- Closes one open end of a robot arm's hollow inner link; both ends take the same piece.
- The link's end, measured from its centre: 172 mm wide and 98 mm high, corners rounded 6 mm, sides crowned outward by 3 mm. Four M4 threads, 10 mm deep, at (±74, ±42), for button-head screws ISO 7380 M4 x 10, whose heads are 7.6 mm wide and 2.2 mm high.
- As the arm turns, the end passes a fixed column. Nothing may stand more than 20 mm off the link's end face.
- No working load. Hired-out machines get knocked by trolleys and wiped down, and a broken piece must be quick to replace.
- It is in full view, so nothing should catch a sleeve or a cloth.
- 3,000 a year.

With no load to carry, the cap only has to look tidy, survive knocks and come off easily. At 3,000 a year a simple mould pays, and ABS is tough enough.

Its outline starts flush with the link and leans in by 3°, which also frees it from the mould. The rim is about 4 mm high and the face rises in a shallow dome to 11 mm, well inside the 20 mm allowed. The dome stiffens a wall of only 2.5 mm and leaves no flat face to sink or warp.

The four screws sit near the corners, where the dome is low. There the inside is filled by pads, so that tightening does not bend the shell. Each head drops into a well with a 2 mm floor and ends about flush with the surface. The cap is symmetrical both ways, so it cannot be fitted wrongly.

The edge where the sides meet the dome is rounded by 1 mm all round, and so is the corner inside it, between the pads. Left sharp, the first can catch a cloth, and the second is where ABS starts to crack when knocked.

The model, in CadQuery:

```python
"""End cap."""

import math
import cadquery as cq


def tan(degrees):
    return math.tan(math.radians(degrees))


WALL = 2.5
LINK_HALF_HEIGHT = 49
LINK_HALF_WIDTH = 86
LINK_CROWN = 3
LINK_CORNER = 6
END_CAP_SCREWS = [(y, z) for y in (-74, 74) for z in (-42, 42)]
END_CAP_RIM, END_CAP_RISE = 4, 7
END_CAP_FILLET = 1  # radius where the sides meet the dome, outside and inside
CAP_FLOOR = 2  # under the heads of the cap screws


def link_outline(across=0, high=0):
    """Flat top and bottom between crowned sides."""
    y, z = LINK_HALF_WIDTH - across, LINK_HALF_HEIGHT - high
    outline = (
        cq.Workplane("XY")
        .moveTo(-(y - LINK_CROWN), z)
        .lineTo(y - LINK_CROWN, z)
        .threePointArc((y, 0), (y - LINK_CROWN, -z))
        .lineTo(-(y - LINK_CROWN), -z)
        .threePointArc((-y, 0), (-(y - LINK_CROWN), z))
        .close()
        .val()
    )
    face = cq.Face.makeFromWires(outline)
    return face.fillet2D(LINK_CORNER, face.Vertices()).outerWire()


def pillow(half_x, half_y, rim, rise):
    """All that lies under a smooth dome over a rectangle."""

    def swell(t):
        return 4 * t * (1 - t) ** 3 + 6 * 1.33 * t**2 * (1 - t) ** 2 + 4 * t**3 * (1 - t)

    steps = [i / 24 for i in range(25)]
    points = [
        [
            cq.Vector(half_x * (2 * u - 1), half_y * (2 * v - 1), rim + rise * swell(u) * swell(v))
            for v in steps
        ]
        for u in steps
    ]
    dome = cq.Face.makeSplineApprox(points, tol=1e-3, minDeg=3, maxDeg=8)
    return cq.Workplane(obj=cq.Solid.extrudeLinear(dome, cq.Vector(0, 0, -rim - rise - 5)))


def end_cap_body(wall=0):
    """A pillow on the link's section; with a wall, the room inside."""
    sections = [
        link_outline(wall + z * tan(3), wall + z * tan(3)).translate(cq.Vector(0, 0, z))
        for z in (0, END_CAP_RIM + END_CAP_RISE + 1)
    ]
    return (
        cq.Workplane(obj=cq.Solid.makeLoft(sections, True))
        .intersect(pillow(LINK_HALF_WIDTH + 1, LINK_HALF_HEIGHT + 1, END_CAP_RIM - wall, END_CAP_RISE))
        .faces(">Z")
        .edges()
        .fillet(END_CAP_FILLET)
    )


def cap_outside(body, screws):
    """A cap's body with the wells of its screws."""
    well = (
        cq.Workplane("XZ", origin=(0, 0, CAP_FLOOR + 10))
        .polyline([(0, 0), (4.5, 0), (4.2, -10), (2.3, -10), (2.25, -10 - CAP_FLOOR), (0, -10 - CAP_FLOOR)])
        .close()
        .revolve(360, (0, 0), (0, 1))
        .val()
    )
    wells = cq.Workplane("XY").pushPoints(screws).eachpoint(lambda place: well.moved(place))
    return body.cut(wells)


def cap_room(room, screws):
    """The room under a cap, less the corner pads round its screws."""
    pad = (
        cq.Workplane("XY", origin=(0, 0, -0.5))
        .placeSketch(cq.Sketch().rect(28, 28).vertices().fillet(6))
        .extrude(12, taper=-2)
        .val()
    )
    pads = (
        cq.Workplane("XY")
        .pushPoints([(x + math.copysign(8, x), y + math.copysign(8, y)) for x, y in screws])
        .eachpoint(lambda place: pad.moved(place))
    )
    return room.cut(pads)


cap = cap_outside(end_cap_body(), END_CAP_SCREWS).cut(cap_room(end_cap_body(WALL), END_CAP_SCREWS))

result = cap
```
